Design the front housing of a hot-swap drive tray, 200,000 a year, UL 94 V-0. Origin: centre of the steel wall behind it; x right, y forward, z up. The bay's mouth is 106 × 26.5 mm.

- Steel wall: two 2.5 × 8 mm thread-forming screws at x = ±41.4, through 1.3 mm of metal.
- Lever: 2 mm pin at x 45.6, y 14.1, hub 19.5 mm high. The pin brings 70 N when the lever is shut. The lever must stop at 60° open and there bear a hand's 25 N at its end, 70 mm from the pin. Its hook, z −3.8 to 6.7, reaches out through the housing's right side to x 55.8.
- Latch, at the left: slides 2.5 mm left on a surface at y = 10.4. Two barbed legs, x −34.9 to −28.6, z 6.2 to 7.7 above and below, snap behind 1.5 mm of wall. A 6 mm wide keel needs guiding, and a 3.2 mm coil spring needs an end stop at x = −37.2.
- Foil shield, 0.1 mm, clamped behind: finger rows 99.4 mm wide run forward 10 mm at z = ±11.35 and must be held down.
- Two light pipes, 1.2 mm square, at x 31.2 and 33.8, z −6.4; their light mustn't mix.
- Air: 0.55 l/s through the middle.

So many neighbours in one small body call for a moulding; PC-ABS V0 meets the flame rating. It is 104.2 mm wide and 25.4 high, with general walls of 1.5 mm.

A pocket open to the front takes the lever, and its floor is a honeycomb of 4 mm hexagons. The ears beside it are 2.7 mm thick. Their holes are 1.98 mm, to grip the pin. With the lever shut, even if one ear took all 70 N, it would see 70/(2 × 2.5) = 14 MPa. A gap in the pocket's right wall lets the hook out, and three ribs in the pocket stop the open lever by the hook's back. They meet it about 6.8 mm from the pin, so 25 N at the lever's end puts 25 × 70/6.8 = 257 N on them and about 280 N on the pin. The upper ear, nearer the ribs, takes some 165 N of that: 165/(2 × 2.5) = 33 MPa. Each rib, 8 mm long and 1.5 thick at its root, takes 86 N at 5.4 mm above the floor: 86 × 5.4/(1.5 × 8²/6) = 29 MPa. PC-ABS yields at about 50 MPa, so ears and ribs hold.

The left end is closed and cored from behind. Its two slots are 8.8 mm long, the leg's 6.3 plus the 2.5 mm of travel, so their ends stop the latch. Two guides hold the keel, and a ramped lug takes the spring's end.

The finger rows lie in recesses 1.35 mm deep under four tabs each. Grooves beneath the tabs make room for the mould's steel. Each light pipe has its own bore, with a baffle between them in front. The screws grip 6.7 mm of plastic.

The model, in CadQuery:

```python
"""Bezel."""

from math import atan2, cos, hypot, radians, sin, sqrt
import cadquery as cq

HEIGHT = 25.4
GAP = 103
DRAFT, FILLET = 1, 0.5
INSIDE = GAP / 2
TOP = HEIGHT / 2
VENT_X, VENT_PITCH, VENT_COLUMNS, VENT_AF = 24.6, 5, 12, 4
VENTS = [(VENT_X - c * VENT_PITCH * cos(radians(30)), (r - 1 - c % 2 / 2) * VENT_PITCH)
         for c in range(VENT_COLUMNS) for r in range(3 + c % 2)]
SCREW_X = 41.4
SCREWS = [(-SCREW_X, 0), (SCREW_X, 0)]
FOIL, FOIL_R, SEAT_DEPTH, SEAT_Y = 0.1, 0.4, 1.35, 10.7
SEAT_Z = TOP - SEAT_DEPTH
FINGERS, FINGER_PITCH, SLIT_W = 11, 9.2, 1.8
ROW_W = FINGERS * FINGER_PITCH - SLIT_W
KEEPERS = [i * FINGER_PITCH for i in (-5, -2, 2, 5)]  # bezel tabs that hold a finger row down
KEEPER_W, KEEPER_Y, KEEPER_T = 2.3, 8.1, 1.05
NOTCH_W = 3
FACE_R, FACE_X, FACE_Y = 145, 6, 15.7
CENTRE = (FACE_X, FACE_Y + FACE_R)
PLATE_T, SEAM = 2.4, 0.3
BACK_R = FACE_R + PLATE_T
BEZEL_X, BEZEL_Y, BEZEL_WALL, EAR_Y, MOUTH_Y = 52.1, 16.4, 1.5, 13, 19
POCKET_X, POCKET_Z, CORE_Z = (-25.9, 50.4), 10, 9.6
WELL_X, DECK_Y = -41.5, 10.4  # the latch's well
BOSS_D, BOSS_Y, PILOT_D = 5.2, 7.6, 2
GROOVE_DEPTH, HOOK_GAP_Y = 0.55, 5
STOP_X, STOP_Y, STOP_Z = 37, 8.6, (-2.2, 2.2, 5.6)  # ribs that stop the open lever
PIVOT = (45.6, 14.1)
PIN_D = 2
OPEN = 60
EAR_HOLE_D = PIN_D - 0.02
EAR_SINK_D = PIN_D + 0.4
PLAY = 0.25
RIB_T = 1.2
HUB_R = 2.8
HUB_LEAN = 8
HOOK_Z = (-3.8, 6.7)
HOOK_END = (53.5, 8.8)
HOOK_BACK = [(PIVOT[0], PIVOT[1] - HUB_R + 0.3), (HOOK_END[0] - 1, HOOK_END[1])]
LATCH_X, LATCH_Y, TRAVEL = (-42.4, -25), BEZEL_Y + 0.15, 2.5
LEG_X = (-35, -28.5)
LEG_Z = (6.1, 7.8)
LEG_Y = 7
KEEL_X = (WELL_X + TRAVEL + 0.3, LATCH_X[1])
KEEL_Z = 3
GUIDE_Y = 13
COIL_L = 10.6
CHAMBER_X = (KEEL_X[0] + RIB_T, KEEL_X[1] - 1.6)  # in the keel; it holds the spring squeezed until the latch is fitted
COIL_X = CHAMBER_X[1] - COIL_L
LUG_T, LUG_Y, LUG_LEAD = 1.5, 16.3, 2.5  # on the deck; it enters the chamber and takes the spring's end
LAMP_X, LAMP_Z, LAMP_PITCH = 32.5, -6.4, 2.6
LAMPS = [LAMP_X - LAMP_PITCH / 2, LAMP_X + LAMP_PITCH / 2]
PIPE = 1.2
PIPE_EAR, SLEEVE, SLEEVE_Y, HOOD_W, HOOD_Y = (1.1, 1.2), (7, 4), 7, 4.4, 14


def front(x, z, y):
    """A workplane centred on x and z at y[0], facing y[1]."""
    return cq.Workplane(cq.Plane((x, y[0], z), (1, 0, 0), (0, y[1] - y[0], 0)))


def block(x, z, y, radius=0):
    """A drafted block: the ranges x and z hold at y[0], and it narrows toward y[1]; radius rounds its sides and far end."""
    part = (
        front(sum(x) / 2, sum(z) / 2, y)
        .rect(abs(x[1] - x[0]), abs(z[1] - z[0]))
        .extrude(abs(y[1] - y[0]), taper=DRAFT)
    )
    if radius:
        part = part.edges().filter(lambda e: abs(e.Center().y - y[0]) > 0.01).fillet(radius)
    return part


def bezel_pocket():
    """The room for lever, hook and latch, open to the front."""
    return (
        block(POCKET_X, (-POCKET_Z, POCKET_Z), (MOUTH_Y, FOIL + BEZEL_WALL), FILLET)
        .union(block((WELL_X, 0), (-POCKET_Z, POCKET_Z), (MOUTH_Y, DECK_Y), FILLET))
        .union(block((PIVOT[0], BEZEL_X + 2), (HOOK_Z[0] - 0.55, HOOK_Z[1] + 0.55), (MOUTH_Y, HOOK_GAP_Y)))
    )


def bezel_hollow():
    """The closed end, cored from behind"""
    hollow = cq.Workplane()
    for x, y in ((WELL_X, BEZEL_Y), (POCKET_X[0] + 0.4, DECK_Y)):
        core = block((BEZEL_WALL - BEZEL_X, x - BEZEL_WALL), (-CORE_Z, CORE_Z), (FOIL, y - BEZEL_WALL), FILLET)
        hollow = hollow.union(core) if hollow.objects else core
    return hollow


def keeper_grooves(side):
    """Room under the tabs for the mould's steel"""
    z = (side * (SEAT_Z - GROOVE_DEPTH - 0.1), side * (TOP - KEEPER_T + 0.15))
    return [block((x - NOTCH_W / 2, x + NOTCH_W / 2), z, (FOIL, SEAT_Y)) for x in KEEPERS]


def pipe_slots():
    """Each light pipe goes into a bore of its own from behind; its ear is shut in by the shield"""
    half = PIPE / 2 + 0.18
    return [block((x - side * half, x + side * reach), (LAMP_Z - half, LAMP_Z + half), (FOIL, y))
            for x, side in zip(LAMPS, (-1, 1))
            for reach, y in ((half, SLEEVE_Y), (half + PIPE_EAR[0], FOIL + PIPE_EAR[1]))]


def pilot_holes():
    return (
        cq.Workplane("XZ", origin=(0, FOIL, 0))
        .pushPoints(SCREWS)
        .circle(PILOT_D / 2)
        .extrude(FOIL - BOSS_Y)
    )


def stop_ribs():
    """The hook's back lands on them when the lever is open"""
    root, end = HOOK_BACK
    hook = (
        cq.Workplane(cq.Plane((*root, 0), (end[0] - root[0], end[1] - root[1], 0), (0, 0, 1)))
        .box(40, 20, HEIGHT, centered=(True, False, True))
        .rotate((*PIVOT, 0), (*PIVOT, 1), -OPEN)
    )
    return [block((STOP_X, POCKET_X[1]), (z - BEZEL_WALL / 2, z + BEZEL_WALL / 2), (BEZEL_WALL, STOP_Y)).cut(hook)
            for z in STOP_Z]


def spring_lug():
    """Its ramp picks up the spring's end as the latch is snapped in"""
    return (
        block((WELL_X - 0.5, COIL_X), (-LUG_T / 2, LUG_T / 2), (DECK_Y, LUG_Y))
        .faces(">Y").edges(">X").chamfer(LUG_LEAD)
    )


edge_r, lean = BACK_R + SEAM, sin(radians(DRAFT))
ear_r = hypot(CENTRE[0] - PIVOT[0], CENTRE[1] - PIVOT[1]) - edge_r
ear_angle = atan2(CENTRE[1] - PIVOT[1], CENTRE[0] - PIVOT[0])
ear_start, ear_middle, ear_end = [(PIVOT[0] + ear_r * cos(a), PIVOT[1] + ear_r * sin(a))
                                  for a in (ear_angle, ear_angle / 2, 0)]
flat_end = (CENTRE[0] - sqrt(edge_r**2 - (CENTRE[1] - BEZEL_Y) ** 2), BEZEL_Y)
bezel = (
    cq.Workplane("XY", origin=(0, 0, -TOP))
    .moveTo(*flat_end)
    .lineTo(BEZEL_Y * lean - BEZEL_X, BEZEL_Y)
    .lineTo(-BEZEL_X, FOIL)
    .lineTo(BEZEL_X, FOIL)
    .lineTo(BEZEL_X - EAR_Y * lean, EAR_Y)
    .lineTo(ear_end[0], EAR_Y)
    .lineTo(*ear_end)
    .threePointArc(ear_middle, ear_start)
    .threePointArc((CENTRE[0], CENTRE[1] - edge_r), flat_end)
    .close()
    .extrude(HEIGHT)
    .edges("|Z")
    .filter(lambda e: abs(e.Center().x) > INSIDE and e.Center().y > 1)
    .fillet(0.4)
)
bezel = bezel.cut(bezel_hollow())
bezel = bezel.union(
    front(*SCREWS[0], (BEZEL_Y - 1, FOIL)).circle(BOSS_D / 2 + 0.2).extrude(BEZEL_Y - 1 - FOIL, taper=DRAFT / 2)
)
bezel = bezel.cut(bezel_pocket())
bezel = bezel.union(front(*SCREWS[1], (FOIL, BOSS_Y)).circle(BOSS_D / 2).extrude(BOSS_Y - FOIL, taper=DRAFT))
for rib in stop_ribs():
    bezel = bezel.union(rib)

# A bevel on the side wall clears the open lever's hub
bezel = bezel.cut(
    cq.Workplane("XY")
    .box(2 * (HUB_R + PLAY), 2 * (BEZEL_X - PIVOT[0]), 2 * POCKET_Z - 0.4, centered=(True, False, True))
    .rotate((0, 0, 0), (0, 0, 1), -OPEN - HUB_LEAN)
    .translate((*PIVOT, 0))
)
for side in (-1, 1):
    ear = cq.Workplane(cq.Plane((*PIVOT, side * TOP), (1, 0, 0), (0, 0, side)))
    bezel = bezel.copyWorkplane(ear).cskHole(EAR_HOLE_D, EAR_SINK_D, 90, depth=TOP)

# Seats of the finger rows, with tabs over grooves
bend = FOIL_R * (1 - cos(radians(45)))
seat = (
    cq.Workplane("YZ", origin=(-ROW_W / 2 - 0.3, 0, 0))
    .moveTo(0, SEAT_Z - 1)
    .lineTo(FOIL, SEAT_Z - 1)
    .lineTo(FOIL, SEAT_Z - FOIL_R)
    .threePointArc((FOIL + bend, SEAT_Z - bend), (FOIL + FOIL_R, SEAT_Z))
    .lineTo(SEAT_Y, SEAT_Z)
    .lineTo(SEAT_Y, TOP)
    .lineTo(0, TOP)
    .close()
    .extrude(ROW_W + 0.6)
)
bezel = bezel.cut(seat).cut(seat.mirror("XY"))
for x in KEEPERS:
    tab = (
        cq.Workplane("YZ", origin=(x - KEEPER_W / 2, 0, 0))
        .polyline([(KEEPER_Y, SEAT_Z), (SEAT_Y, SEAT_Z), (SEAT_Y, TOP), (KEEPER_Y + FILLET, TOP), (KEEPER_Y, TOP - FILLET)])
        .close()
        .extrude(KEEPER_W)
    )
    bezel = bezel.union(tab).union(tab.mirror("XY"))
for side in (-1, 1):
    for groove in keeper_grooves(side):
        bezel = bezel.cut(groove)
    # Slot for a leg of the latch, and a guide beside its keel
    bezel = bezel.cut(
        block((LEG_X[0] - TRAVEL, LEG_X[1]), (side * (LEG_Z[0] - 1), side * (LEG_Z[1] + 0.15)), (LATCH_Y, LEG_Y))
    )
    bezel = bezel.union(
        block((WELL_X - 1, POCKET_X[0]), (side * KEEL_Z, side * (KEEL_Z + RIB_T)), (DECK_Y - 0.5, GUIDE_Y))
    )
bezel = bezel.union(spring_lug())

# Sleeve of the light pipes, then a baffle between them and a hood over them
bezel = bezel.union(
    front(LAMP_X, LAMP_Z, (FOIL, SLEEVE_Y))
    .placeSketch(cq.Sketch().rect(*SLEEVE).vertices().fillet(0.5))
    .extrude(SLEEVE_Y - FOIL, taper=DRAFT)
)
for width, low in ((RIB_T, -PIPE / 2), (HOOD_W, PIPE / 2 + 0.1)):
    bezel = bezel.union(
        block((LAMP_X - width / 2, LAMP_X + width / 2), (LAMP_Z + low, LAMP_Z + PIPE / 2 + RIB_T), (SLEEVE_Y, HOOD_Y))
    )
for slot in pipe_slots():
    bezel = bezel.cut(slot)
bezel = bezel.cut(pilot_holes())
bezel = bezel.cut(
    cq.Workplane("XZ", origin=(0, FOIL, 0))
    .pushPoints(VENTS)
    .polygon(6, VENT_AF / cos(radians(30)))
    .extrude(-BEZEL_WALL - FILLET)
)

result = bezel
```
